On a timber grab's cylinder, oil passes from a holding valve to the port at the closed end through a rigid line. A hose won't do, since the valve must hold the load if a hose bursts.

- Both ends go into 12L cutting-ring couplings (ISO 8434-1) that face each other on one line. Their pipe stops are 156 mm apart.
- Each coupling's nut covers 15 mm of the line and has to slide back by its own length for fitting.
- The port is welded on, so its place varies by a millimetre or so.
- Pressure 250 bar, with peaks of 280.
- The line's axis runs 23.5 mm above the barrel. It lies in a slot in the frame that leaves 33 mm to each side, and there is no room above.
- One per grab, 300 a year, outdoors.

A straight pipe between two fixed couplings could not give. It would pass any welding error on to the cutting rings. So the pipe is bowed. Three bends in one plane, of 35°, 70° and 35°, carry it about 22 mm to one side and back, and the bow can be bent a little further open or shut to suit the error.

It can't be left to spring into place. To squeeze the bow by 1 mm takes about 13 kN, which acts 15 mm off the crown and bends it with 13,000 × 15 / 116 = 1,700 MPa. S355 yields at 355, after about 0.2 mm, and the force would go into the cutting rings. So each pipe is set to its own cylinder: with the valve's screws loose, but the valve held in its final place by the straight pipe to the cylinder's other port, the bow is corrected cold in a vice until both ends reach their stops unforced. Without that other pipe the valve could shift 1.5 mm each way and hide the error. Only then are the nuts tightened, and the valve's screws last.

It bows sideways, because the barrel is below and the frame above. Its outside reaches about 28 mm from the line, within the 33 mm of the slot.

The couplings call for 12 mm tube. With a 1.5 mm wall it sees 28 × 9 / 3 = 84 MPa at 280 bar. Each end stays straight for 31 mm: 15 under the nut and 16 for sliding it back. The bends have a 24 mm radius, twice the tube's diameter. The pipe is zinc-plated against rain.

CAD program (CadQuery, mm):

```python
"""Base pipe. Bowed to one side by three bends, so that it can be set to what welding leaves between port and valve."""

import math
import cadquery as cq

PLATE = 10
HOOD_R = 23
DOME_S = 26
DOME_FACE = 17
SEAL_T = 2
VALVE_S = 225
PIPE_D = 12
PIPE_WALL = 1.5
PIPE_STOP = 11
PIPE_END, PIPE_R, PIPE_BEND = 31, 24, 35  # the base pipe's straight ends and its bow


def set_back(angle, radius=HOOD_R + PLATE):
    return radius * math.tan(math.radians(angle / 2))


BASE_PIPE_S = DOME_S + DOME_FACE + SEAL_T + PIPE_STOP
BASE_PIPE_LENGTH = VALVE_S - SEAL_T - PIPE_STOP - BASE_PIPE_S

corner = PIPE_END + set_back(PIPE_BEND, PIPE_R)
bow = (BASE_PIPE_LENGTH / 2 - corner) * math.tan(math.radians(PIPE_BEND))

# where the bends run into the slanted straights
dx = PIPE_R * math.cos(math.radians(PIPE_BEND))
dz = PIPE_R * math.sin(math.radians(PIPE_BEND))
end_x = PIPE_R - dx
mid_x = bow - PIPE_R / math.cos(math.radians(PIPE_BEND)) + dx

path = (
    cq.Workplane("XZ")
    .moveTo(0, 0)
    .lineTo(0, PIPE_END)
    .tangentArcPoint((end_x, PIPE_END + dz), relative=False)
    .lineTo(mid_x, BASE_PIPE_LENGTH / 2 - dz)
    .tangentArcPoint((mid_x, BASE_PIPE_LENGTH / 2 + dz), relative=False)
    .lineTo(end_x, BASE_PIPE_LENGTH - PIPE_END - dz)
    .tangentArcPoint((0, BASE_PIPE_LENGTH - PIPE_END), relative=False)
    .lineTo(0, BASE_PIPE_LENGTH)
)
pipe = (
    cq.Workplane("XY")
    .circle(PIPE_D / 2)
    .circle(PIPE_D / 2 - PIPE_WALL)
    .sweep(path)
)

result = pipe
```
